- The handle by which a user unlatches and withdraws a cable plug from a crowded panel, without tools.
- Datum, mm: the plug's rear face, and the middle plane of its release strip.
- Strip: steel, 5.6 wide, 0.5 thick, ends 4.0 behind the face; eye 3.6 x 1.5 centred 2.2 behind. It travels 3.0 back.
- Cable: 4.5 across, leaves straight back, axis 5.05 above the strip. It can be threaded through before the plug is built.
- Cable boot: flat underside 1.7 above the strip, to 10.0 behind the face.
- Neighbouring plugs: at most 14 wide.
- A door: nothing beyond 60 behind the face, even when pulled.
- Fingers reach it from above the cable. Pull up to 12.5 N.
- Indoors, 0 to 70 °C; 200,000 a year.

The strip lies below the cable and the fingers come from above, so the tab has to change sides. It does so with a ring round the cable: 13.3 x 20.5 mm outside, with an opening 9.1 mm wide for the 4.5 mm cable.

TPU bends when the cable moves and does not crack. It is moulded straight over the strip's tail and through the eye, which locks it without a fastener.

The strap is 5.1 x 1.7 mm. The ring's two bands, each 2.1 mm wide, are weaker: 12.5 N gives about 1.8 MPa of tension there. The pull also flattens the ring's curve: 6.25 N a band on a lever of up to 1.8 mm, over a section modulus of 1.25 mm³, adds up to 9 MPa of bending. The pull also straightens the climb over the cable: drawn quite flat, the ring's tighter bend, 6.3 mm in radius on its inside, stretches there by 0.85/6.3, or 13%, which adds up to about 7 MPa in a TPU of 50 MPa stiffness. The sum, about 18 MPa, is still below the 30 MPa or so at which TPU breaks. The strap's middle lies 0.15 mm below the strip's, which leaves 0.8 mm or more to the boot. It then climbs, and the grip ends up 1.7 mm clear above a straight cable.

The grip is 12.3 mm wide with three ribs 0.6 mm high against slipping. It ends 50.8 mm behind the face, or 53.8 when pulled. The head is widened to 6.8 mm to wrap the strip. Four shallow dimples complete the top.

CAD program (CadQuery, mm):

```python
"""Pull tab.

The origin is the middle of the strap's front end, 0.5 behind the plug's rear face and 0.15 below the middle of the strip
(here called the slider); y runs toward the plug, z up.
floor_z, slider_z, tail_y, eye_y and tab_y count from the plug's own origin: there the rear face is at y = -9.5, the strip's middle at z = 1.15.
"""

from math import cos, degrees, hypot, pi, sin, tan
import cadquery as cq

slack = 0.15
floor_z = 0.9
slider_t = 0.5
tail_w, tail_y, eye_y, eye_w, eye_l = 5.6, -13.5, -11.7, 3.6, 1.5
slider_z = floor_z + slider_t / 2
tab_y, tab_l, tab_t, strap_w, blend_r = -10.0, 50.3, 1.7, 5.1, 3.0
tab_head_w, tab_head_l, tab_neck_at = 6.8, 4.5, 7.0
ring_at, ring_l, ring_w, ring_band = 20.0, 20.5, 13.3, 2.1
shoulder_at, shoulder_l, grip_w, grip_end_r = 32.8, 3.5, 12.3, 5.0
tab_rise, tab_radii = [(10.5, 0), (22.5, 8.6), (34.5, 10.0)], [8, 12, 2]  # (back, up): under the boot, then over the cable
grip_rib_at, grip_rib_pitch, grip_ribs, grip_rib_l, grip_rib_w, grip_rib_h = 44.0, 3.0, 3, 9.3, 1.2, 0.6
dimples, dimple_d, dimple_depth = [(0, 31.5), (-4.6, 37.3), (4.6, 37.3), (0, 48.8)], 1.6, 0.2
tab_z = slider_z - slack  # a little under the slider's middle, to clear the boot


def bent_strip(points, thickness, radii, half_width):
    """A strip whose lower face runs back through the points (y, z)."""
    pts = [cq.Vector(*p) for p in points]
    runs = [(b - a).normalized() for a, b in zip(pts, pts[1:])]
    ups = [cq.Vector(d.y, -d.x) * thickness for d in runs]
    lower, upper = [], []
    for i, radius in enumerate(radii):
        reach = radius * tan(runs[i].getAngle(runs[i + 1]) / 2)
        start = pts[i + 1] - runs[i] * reach
        end = pts[i + 1] + runs[i + 1] * reach
        lower.append((start, end))
        upper.append((end + ups[i + 1], start + ups[i]))

    side = cq.Workplane("YZ", origin=(-half_width, 0, 0)).moveTo(pts[0].x, pts[0].y)
    for start, end in lower:
        side = side.lineTo(start.x, start.y).tangentArcPoint((end.x, end.y), relative=False)
    back_top, front_top = pts[-1] + ups[-1], pts[0] + ups[0]
    side = side.lineTo(pts[-1].x, pts[-1].y).lineTo(back_top.x, back_top.y)
    for start, end in reversed(upper):
        side = side.lineTo(start.x, start.y).tangentArcPoint((end.x, end.y), relative=False)
    return side.lineTo(front_top.x, front_top.y).close().extrude(2 * half_width)


def ring_blend():
    """The ellipse angle where the blend leaves the ring, and how far from the ring's middle it meets the strap."""
    a, b = ring_w / 2, ring_l / 2

    def blend_centre(t):
        size = hypot(b * cos(t), a * sin(t))
        return (a + blend_r * b / size) * cos(t), (b + blend_r * a / size) * sin(t)

    low, high = 0, pi / 2
    for _ in range(60):
        t = (low + high) / 2
        if blend_centre(t)[0] > strap_w / 2 + blend_r:
            low = t
        else:
            high = t
    return t, blend_centre(t)[1]


def make_slider_tail():
    """The end of the slider that the tab is moulded around."""
    z = floor_z - tab_z
    tail = (
        cq.Workplane("XY", origin=(0, tail_y - tab_y, z))
        .box(tail_w, 2 * (tab_y - tail_y), slider_t, centered=(True, False, False))
        .edges("|Z and <Y")
        .fillet(slider_t / 2)
    )
    # the tab is moulded through this eye
    eye = cq.Workplane("XY", origin=(0, eye_y - tab_y, z)).slot2D(eye_w, eye_l).extrude(slider_t)
    return tail.cut(eye)


path = [(-1, 0), *tab_rise, (tab_l + 1, tab_rise[-1][1])]
grip_z = path[-1][1] + tab_t / 2

# Strap, ring and grip, seen from above and from the side
blend_t, blend_y = ring_blend()
ring_x, ring_y = ring_w / 2 * cos(blend_t), ring_l / 2 * sin(blend_t)
corners = (tab_head_l, tab_neck_at, shoulder_at, shoulder_at + shoulder_l)
tab = (
    cq.Workplane("XY", origin=(0, 0, -tab_t))
    .moveTo(0, -tab_l)
    .lineTo(grip_w / 2, -tab_l)
    .lineTo(grip_w / 2, -shoulder_at - shoulder_l)
    .lineTo(strap_w / 2, -shoulder_at)
    .lineTo(strap_w / 2, -ring_at - blend_y)
    .tangentArcPoint((ring_x, -ring_at - ring_y), relative=False)
    .ellipseArc(ring_w / 2, ring_l / 2, -degrees(blend_t), degrees(blend_t))
    .tangentArcPoint((strap_w / 2, -ring_at + blend_y), relative=False)
    .lineTo(strap_w / 2, -tab_neck_at)
    .lineTo(tab_head_w / 2, -tab_head_l)
    .lineTo(tab_head_w / 2, 0)
    .lineTo(0, 0)
    .close()
    .extrude(2 * grip_z)
    .mirror("YZ", union=True)
    .edges("|Z and <Y")
    .fillet(grip_end_r)
    .edges("|Z")
    .filter(lambda e: any(abs(e.Center().y + at) < 0.01 for at in corners))
    .fillet(blend_r)
)
ring_hole = (
    cq.Workplane("XY", origin=(0, -ring_at, -tab_t))
    .ellipse(ring_w / 2 - ring_band, ring_l / 2 - ring_band)
    .extrude(2 * grip_z)
)
strip = bent_strip([(-back, up - tab_t / 2) for back, up in path], tab_t, tab_radii, ring_w)
tab = tab.cut(ring_hole).intersect(strip)

# Ribs and dimples
ribs = (
    cq.Workplane("XY", origin=(0, -grip_rib_at, grip_z))
    .rarray(1, grip_rib_pitch, 1, grip_ribs)
    .slot2D(grip_rib_l, grip_rib_w)
    .extrude(grip_rib_h)
    .faces(">Z")
    .edges()
    .fillet(grip_rib_w / 3)
)
tab = tab.union(ribs)
for x, back in dimples:
    plumb = cq.Edge.makeLine(cq.Vector(x, -back, 2 * grip_z), cq.Vector(x, -back, -tab_t))
    top = max(v.Z for v in plumb.intersect(tab.val()).Vertices())
    tab = tab.cut(cq.Workplane("XY", origin=(x, -back, top - dimple_depth)).circle(dimple_d / 2).extrude(tab_t))

result = tab.cut(make_slider_tail())
```
